Sliding carrier for the first jaw of a scroll chuck. It carries a removable top jaw. Heights are from the chuck's back face, radii from its axis, with the jaw 25 mm open.

Guides: the body's slot is 28.4 mm wide, narrowed to 20 mm by rails between heights 61 and 68. The chuck's face is at 75.
Scroll: its gaps cross the slot's centre line at radius 53 mm and every 9 mm either way. They are 4.6 mm wide, with their floor at 50 and land tops at 53.95. The spiral curves more tightly near the centre, between about 46 and 82 mm radius.
Top jaw: ISO 3442 seat at height 76, with a 12.7 mm cross tenon at radius 69, a 7.95 mm groove along the slot for a 7.94 mm tongue on the carrier, and two M10 screws 44.4 mm apart about the tenon.
Travel: 23 mm in, 20 mm out. Grip: 8.3 kN. Oiled by hand, with some chips. 600 a year.

The jaw must slide closely on two rails while the scroll pushes it from below and the work tips it from above. I make it 28 mm wide and 71 mm long, from radius 33 to 104. Side grooves leave a 19.96 mm waist for the rails, and are ground 7.02 mm high, for 0.02 mm of play.

Seven teeth below fit the scroll's gaps, at radius 44 to 98 mm, so at least two stay engaged over the whole travel. They are 4.45 mm thick and crescent shaped: the outer side fits the tightest turn and the inner side the widest, so they never jam. Their tips clear the scroll's floor by 0.3 mm.

On top is a 7.94 mm tongue, 3 mm high, crossed by a 12.71 mm groove for the tenon. These take the grip's side force, and the M10 screws hold the top jaw down. Their threads go 14 mm deep.

It is milled from bar on both sides in 31CrMoV9, nitrided all over against wear, and then ground in the guides and the seat.

The model, in CadQuery:

```python
"""Master jaw A."""

from math import pi
import cadquery as cq

PLAY = 0.04
CLOSE = 0.01  # the play of a face that is ground to suit its measured mate
THIRDS = (0, 120, 240)
COARSE = {4: 0.7, 5: 0.8, 6: 1, 8: 1.25, 10: 1.5, 12: 1.75}
CLEAR = {4: 4.5, 5: 5.5, 6: 6.6, 8: 9, 10: 11, 12: 12.5}

POCKET_Z = 54
JAW_W, WAIST_W, RAIL_Z, JAW_FACE, MASTER_X, JAW_OPEN = 28, 20, (61, 68), 76, (33, 104), 25
TENON_X, TENON_W, TONGUE_W, TONGUE_H, JAW_PITCH = 44, 12.7, 7.94, 3, 44.4  # nominal tongue and groove of ISO 3442-1
JAW_SCREWS = [(TENON_X - JAW_PITCH / 2, 40), (TENON_X + JAW_PITCH / 2, 20)]  # place, length
JAW_THREAD = 11
SCROLL_PITCH = 9
SCROLL_LAND = 4.4
SCROLL_START = 48.5
SCROLL_Z = (41.5, 50)
SCROLL_D = 165
JAW_TOOTH = (SCROLL_Z[1] + 0.3, POCKET_Z + 0.2)
MASTER_BANDS = [(JAW_W, JAW_TOOTH[1], RAIL_Z[0] - CLOSE), (WAIST_W - PLAY, RAIL_Z[0] - CLOSE, RAIL_Z[1] + CLOSE),
                (JAW_W, RAIL_Z[1] + CLOSE, JAW_FACE), (TONGUE_W, JAW_FACE, JAW_FACE + TONGUE_H)]


def tapped(body, d, depth, mouths):
    """Blind threads, with two pitches of drilled hole under them."""
    return (
        body.pushPoints(mouths).circle(d / 2).cutBlind(-depth)
        .pushPoints(mouths).circle(round(d - COARSE[d], 1) / 2).cutBlind(-depth - 2 * COARSE[d])
    )


def jaw_teeth(angle):
    """Crescents that fit the scroll's tightest turn outside and its widest inside."""
    half, aside = (SCROLL_PITCH - SCROLL_LAND - 0.15) / 2, SCROLL_PITCH / (2 * pi)
    tight, wide = SCROLL_START - SCROLL_LAND, SCROLL_D / 2 + 2
    height = JAW_TOOTH[1] - JAW_TOOTH[0]
    base = cq.Workplane("XY", origin=(0, 0, JAW_TOOTH[0]))
    tooth = (
        base.rect(SCROLL_PITCH, JAW_W).extrude(height)
        .intersect(cq.Workplane(base.plane).center(half - tight, aside).circle(tight).extrude(height))
        .cut(cq.Workplane(base.plane).center(-half - wide, aside).circle(wide).extrude(height))
    )
    places = [SCROLL_START + SCROLL_PITCH * (angle / 360 + k + 0.5) for k in range(-3, 7)]
    return [tooth.translate((x, 0, 0)) for x in places if MASTER_X[0] + 4 < x < MASTER_X[1] - 2.5]


angle = THIRDS[0]

screws = [(JAW_OPEN + x, 0) for x, _ in JAW_SCREWS]
side = [(width / 2, z) for width, z0, z1 in MASTER_BANDS for z in (z0, z1)]
part = (
    cq.Workplane("YZ", origin=(MASTER_X[0], 0, 0))
    .polyline(side + [(-y, z) for y, z in reversed(side)])
    .close()
    .extrude(MASTER_X[1] - MASTER_X[0])
)
for tooth in jaw_teeth(angle):
    part = part.union(tooth)
part = part.cut(
    cq.Workplane("XY", origin=(JAW_OPEN + TENON_X, 0, JAW_FACE)).box(TENON_W + CLOSE, JAW_W, 2 * TONGUE_H + 1)
)
part = (
    part.copyWorkplane(cq.Workplane("XY", origin=(0, 0, JAW_FACE)))
    .pushPoints(screws)
    .circle(CLEAR[10] / 2)
    .cutBlind(TONGUE_H)
)
part = tapped(part, 10, JAW_THREAD + 3, screws)

result = part
```
